Each finger of a prosthetic hand hinges on this part, which also guides the rod that pulls the finger closed. Datum: hinge axis along x, z toward the fingertip along the rod, palm at -y.

- Hinge: 3 mm pin in two flanged bushes, 4.5 mm outside, 5 mm long, flange 7.5 x 0.75 mm. The finger's fork is 13 mm wide inside.
- The finger turns 90° toward the palm and must not bend back. When straight it leans 9° to the back from z.
- Rod: slides 18.4 mm. Guide keys 10.2 mm wide at y = -6.6 to -5; cross pin 10 mm long at y = -9; screw axis at y = -3, in a nut 5.8 mm wide.
- Links: two, 1 mm thick and 13.5 mm between holes, at x = ±3.55. They join the rod's 2 mm cross pin to a pin in the finger, which lies at y = -4.3, z = 14.4 when the finger is straight.
- Drive unit: meets the face z = -35 with two M2 screws at x = ±3.4, y = 6.3.
- A 0.8 mm tendon wraps behind the hinge at 7 mm radius, x = -0.7, and ends in an M2 stud with a flat shank of 2.2 x 2.8 mm, adjustable by 1 mm each way. Two sensor wires pass beside it.
- Loads: 500 N on the hinge, 160 N on the tendon.
- 600 a year.

Rod, tendon, wires and hinge all cross within a 13 mm fork. That calls for a shape with many internal channels, so I print it in PA12 and machine only the fits.

- The body is 12.2 mm wide. Two 1.8 mm cheeks flank an 8.6 mm channel for rod and links.
- The keyways are 10.4 mm wide and run right through, so a cutter can size them. Rebates keep the rod's pin centred, and a notch in one side lets it in.
- The hinge load gives 500 / (2 x 3 x 5) = 17 MPa in the bushes.
- The tendon's groove has a floor radius of 6.6 mm, which puts the rope's centre at 7 mm. Its stud lies in an open slot through a 4.4 mm lug, with a nut on each side to set the length.
- A ledge behind the hinge stops the finger from bending back.
- A lane 2 mm wide and a small clip hold the sensor wires.

The part in build123d (millimetres):

```python
"""Knuckle housing."""

import math
from build123d import *

ADD = Mode.ADD
CUT = Mode.SUBTRACT
FAR = 150  # beyond any piece
GAP = 0.4  # between printed faces that move
ROOT_SKIRT = -4
LINK_PIN = (-6.5, 13.5)
LINK_LENGTH = 13.5
TENDON_D = 0.8
TENDON_X = -0.7
TENDON_HALF = 1.25
TENDON_ROOT_R = 7
STUD_D = 2
STUD_SWAGE = (-11.5, -6.5)
ANCHOR_Z = (-18.5, -14.1)
ANCHOR_HALF = 3.3
ANCHOR_RIM = 0.3
WASHER_D = 5
NUT_T = 1.6
WIRE_LANE = (-5, -3)
WIRE_ROOT_R = 4.2
WIRE_X, WIRE_GRIP, WIRE_SLIT, WIRE_EYE_Z = sum(WIRE_LANE) / 2, 1.4, 0.6, -22
CROSS_D = 2
BUSH_OD = 4.5
BUSH_HOLE = 4.45
BUSH_FLANGE = 7.5
BUSH_SEAT = 5.5
DRIVE_TILT = 9
ROD_Y = -9
ROD_HEAD_HALF = 2.9
SCREW_Y = -3
SCREW_TIP = -8
CARRIAGE_HALF = ROD_HEAD_HALF
CHANNEL_HALF = 4.3
SLIDE_PLAY = 0.2
KEY_Y = (-6.6, -5)
KEY_PLAY = 0.05
KEYWAY_HALF = 5.2
HOUSING_HALF, NOSE_R, NOSE_REACH, DRUM_R = 6.1, 7.6, 2.6, 6.2
HOUSING_END, HOUSING_FRONT, HOUSING_BACK, STOP_BACK = -35, -8.3, 2.8, 10
WIRE_EYE_Y = HOUSING_BACK + WIRE_GRIP / 2 + 0.1
LUG_X = 3.4
LUG_Y = 6.3
LUG_BACK = 8.8
LUG_TOP = -28.5
M2_CLEAR = 2.2
UPRIGHT = Rot(-DRIVE_TILT, 0, 0)
LINK_TOP = (UPRIGHT * Pos(0, *LINK_PIN)).position
LINK_LEAN = math.degrees(math.asin((LINK_TOP.Y - ROD_Y) / LINK_LENGTH))
ROD_PIN_Z = LINK_TOP.Z - LINK_LENGTH * math.cos(math.radians(LINK_LEAN))
STROKE = ROD_PIN_Z - LINK_TOP.Y + math.sqrt(LINK_LENGTH**2 - (LINK_TOP.Z + ROD_Y) ** 2)
STUD = Pos(TENDON_X, TENDON_ROOT_R, 0)


def spot(frame, x=0, y=0, z=0):
    """A point of a frame, in the frame above."""
    return [round(v, 4) for v in (frame * Pos(x, y, z)).position]


def both(half, middle=0):
    return middle - half, middle + half


def block(x, y, z, mode=ADD):
    """A box between two values on each axis."""
    add(Solid.make_box(*(abs(b - a) for a, b in (x, y, z)), Plane((min(x), min(y), min(z)))), mode=mode)


def peg(d, x=0, y=0, z=0, mode=ADD):
    """A cylinder along the axis that is given two values."""
    start, end = (Vector(*(v[k] if isinstance(v, tuple) else v for v in (x, y, z))) for k in (0, 1))
    add(Solid.make_cylinder(d / 2, (end - start).length, Plane(start, z_dir=end - start)), mode=mode)


def bore(d, x=0, y=0, z=0):
    peg(d, x, y, z, CUT)


def lead_in(d, at, out, size=0.3):
    """A chamfer on the mouth of a bore."""
    add(Solid.make_cone(d / 2 - size, d / 2 + 2 * size, 3 * size, Plane(Vector(at) - Vector(out) * 2 * size, z_dir=out)), mode=CUT)


def outline(*points, mode=ADD):
    """A polygon in the sketch, whichever way round its corners are given."""
    area = sum(a[0] * b[1] - b[0] * a[1] for a, b in zip(points, points[1:] + points[:1]))
    Polygon(*(points if area > 0 else points[::-1]), align=None, mode=mode)


floor, nut, lug = KEY_Y[1] + KEY_PLAY, CARRIAGE_HALF + GAP, TENDON_ROOT_R + ANCHOR_HALF
upright = lambda y, z: tuple(spot(UPRIGHT, 0, y, z)[1:])
with BuildPart() as housing:
    with BuildSketch(Plane.YZ):
        with Locations((-NOSE_REACH / 2, 0)):
            SlotCenterToCenter(NOSE_REACH, 2 * NOSE_R)
        outline((-NOSE_R - NOSE_REACH, 0), (-NOSE_R - NOSE_REACH, -12), (HOUSING_FRONT, -22), (HOUSING_FRONT, HOUSING_END), (LUG_BACK, HOUSING_END),
                upright(13.4, LUG_TOP), upright(7.4, LUG_TOP), (HOUSING_BACK, -19), upright(8.6, -12), upright(STOP_BACK, -8),
                upright(STOP_BACK, ROOT_SKIRT), upright(NOSE_R, ROOT_SKIRT), upright(NOSE_R, 0))  # the ledge stops the finger from bending backward
    extrude(amount=HOUSING_HALF, both=True)
    with BuildSketch(Plane.YZ.offset(TENDON_X)):  # the tendon's two nuts clamp this lug
        outline((0, ANCHOR_Z[0] - ANCHOR_RIM), (lug, ANCHOR_Z[0] - ANCHOR_RIM), (lug, ANCHOR_Z[1]), (TENDON_ROOT_R, STUD_SWAGE[1]), (0, STUD_SWAGE[1]))
    extrude(amount=ANCHOR_HALF, both=True)
    block(both(CHANNEL_HALF), (-FAR, floor), both(FAR), CUT)  # rod and links run between two cheeks, round a drum
    for (x0, x1), radius in ((both(ROD_HEAD_HALF), TENDON_ROOT_R + TENDON_D / 2), ((ROD_HEAD_HALF, CHANNEL_HALF), DRUM_R), ((-CHANNEL_HALF, -ROD_HEAD_HALF), DRUM_R)):
        with BuildSketch(Plane.YZ.offset(x0)):
            outline((-20, 0), (1, 0), (1, 12), (-20, 12))
            Circle(radius, mode=CUT)
        extrude(amount=x1 - x0, mode=CUT)
    block(both(nut), (floor, SCREW_Y + nut), (HOUSING_END, SCREW_TIP + GAP), CUT)
    block(both(KEYWAY_HALF), (KEY_Y[0] - KEY_PLAY, floor), both(FAR), CUT)  # the keyways run right through
    block(both(KEYWAY_HALF), (-FAR, ROD_Y + CROSS_D / 2 + SLIDE_PLAY), (ROD_PIN_Z - STROKE - CROSS_D, ROD_PIN_Z + CROSS_D), CUT)  # rebates keep the rod's pin centred
    with BuildSketch(Plane.YZ.offset(TENDON_X)):  # tendon groove; its walls keep the stud from turning
        outline((floor, 8), (floor, 0), (TENDON_ROOT_R - STUD_D, 0), (TENDON_ROOT_R - STUD_D, ANCHOR_Z[1]), (12, ANCHOR_Z[1]), (12, 8))
        Circle(TENDON_ROOT_R - TENDON_D / 2, mode=CUT)
    extrude(amount=TENDON_HALF, both=True, mode=CUT)
    with Locations(STUD):  # the stud is laid into a slot, and its washer then sits in a recess
        bore(M2_CLEAR, z=ANCHOR_Z)
        block(both(M2_CLEAR / 2), (0, FAR), (ANCHOR_Z[0] - ANCHOR_RIM, ANCHOR_Z[1]), CUT)
        bore(WASHER_D + SLIDE_PLAY, z=(ANCHOR_Z[0] - 3, ANCHOR_Z[0]))
        block(both(FAR), (-WASHER_D / 2, FAR), (ANCHOR_Z[1], ANCHOR_Z[1] + NUT_T + GAP), CUT)
    with BuildSketch(Plane.YZ.offset(WIRE_LANE[0])):  # lane for the sensor wires
        outline((-3.5, 8), (-3.5, 0), (WIRE_ROOT_R - 0.1, 0), (WIRE_ROOT_R, -10), (HOUSING_BACK + 0.2, -19), (12, -19), (12, 8))
        Circle(WIRE_ROOT_R, mode=CUT)
    extrude(amount=WIRE_LANE[1] - WIRE_LANE[0], mode=CUT)
    bore(BUSH_HOLE, both(FAR))
    for side in (1, -1):
        bore(BUSH_FLANGE + 0.3, (side * BUSH_SEAT, side * FAR))
        lead_in(BUSH_OD, (side * BUSH_SEAT, 0, 0), (side, 0, 0))
        bore(3, side * LUG_X, LUG_Y, (HOUSING_END, HOUSING_END + 4.5))  # M2 inserts
    peg(WIRE_GRIP + 2, WIRE_X, WIRE_EYE_Y, both(1, WIRE_EYE_Z))  # a clip that the sensor wires are pressed into
    bore(WIRE_GRIP, WIRE_X, WIRE_EYE_Y, both(1, WIRE_EYE_Z))
    block(both(WIRE_SLIT / 2, WIRE_X), (WIRE_EYE_Y, WIRE_EYE_Y + 2), both(1, WIRE_EYE_Z), CUT)
    with BuildSketch(Plane.YZ):  # the rod's pin goes in through this notch
        with Locations((ROD_Y - CROSS_D, ROD_PIN_Z)):
            SlotCenterToCenter(2 * CROSS_D, CROSS_D + GAP)
    extrude(amount=-HOUSING_HALF, mode=CUT)

result = housing.part
```
